A gearbox is screwed to an aluminium plate and has to slide on it to tension a belt. Your part lies behind that plate and takes the gearbox screws, which are tightened hard and undone at each belt change.

Origin: gearbox axis. The four M6 screws stand on a 100 mm circle at 45 degrees and reach 6.3 mm into your part. The pocket for it is 95 mm long in the direction of sliding, 91 mm wide and 9.5 mm deep, with 8.5 mm corner radii. It must slide 4 mm along the pocket with the gearbox and must not turn. A pulley hub, 36 mm across, turns through its middle.

An M5 jack screw enters from the outer end, on the centre line, 4 mm from the pocket's floor, and reaches 10 mm in. It pulls with 660 N. The belt box is dry. 300 a year.

It needs a flat outline, a hole and five threads that stand repeated tightening, so laser-cut S235 does the job, with the threads drilled and tapped in a jig. Zinc plating keeps rust out of the belt box.

At 90 mm square it has 5 mm to slide in the 95 mm direction, and only 1 mm across, so the pocket's walls stop it from turning while the screws are slack. The corner radius is 8 mm, just under the pocket's.

I make it 8 mm thick. That covers the 6.3 mm reach of the M6 screws, and it puts the jack screw's line at mid-thickness, with 1.5 mm of steel on each side of the M5 thread. That is little, but the pull is only 660 N, or 46 MPa in the screw. The thread is 14 mm deep for a screw that reaches 10, which leaves room to draw the plate outward.

The middle hole is 48 mm, so the hub turns with 6 mm to spare all round.

The model, in build123d:

```python
"""Nut plate."""

import math
from build123d import *

PITCH = {3: 0.5, 4: 0.7, 5: 0.8, 6: 1, 8: 1.25, 10: 1.5}
CORE = {4: 3.3, 5: 4.2, 6: 5, 8: 6.8, 10: 8.5}
NUT_PLATE_W = 90
NUT_PLATE_R = 8
NUT_PLATE_T = 8
NUT_PLATE_HOLE = 48
JACK_D = 5
JACK_TAP = 14
GEAR_PCD = 100
DOWN = (Align.CENTER, Align.CENTER, Align.MAX)
MOTOR_SIDE = Rot(0, -90, 0)


def circle(d, count, start=0):
    return [(d / 2 * math.cos(math.radians(start + 360 * k / count)), d / 2 * math.sin(math.radians(start + 360 * k / count))) for k in range(count)]


def on_face(points, z, turn=Rot(0, 0, 0)):
    return [Pos(x, y, z) * turn for x, y in points]


GEAR_HOLES = circle(GEAR_PCD, 4, 45)


def drilled(d, depth):
    Cylinder(d / 2, depth, align=DOWN, mode=Mode.SUBTRACT)


def tapped(d, depth):
    drilled(d, depth)
    drilled(CORE[d], depth + 3 * PITCH[d])


with BuildPart() as plate:
    with BuildSketch():
        RectangleRounded(NUT_PLATE_W, NUT_PLATE_W, NUT_PLATE_R)
        Circle(NUT_PLATE_HOLE / 2, mode=Mode.SUBTRACT)
    extrude(amount=NUT_PLATE_T)
    with Locations(*on_face(GEAR_HOLES, NUT_PLATE_T)):
        drilled(6, NUT_PLATE_T)
    with Locations(Pos(-NUT_PLATE_W / 2, 0, NUT_PLATE_T / 2) * MOTOR_SIDE):
        tapped(JACK_D, JACK_TAP)

result = plate.part
```
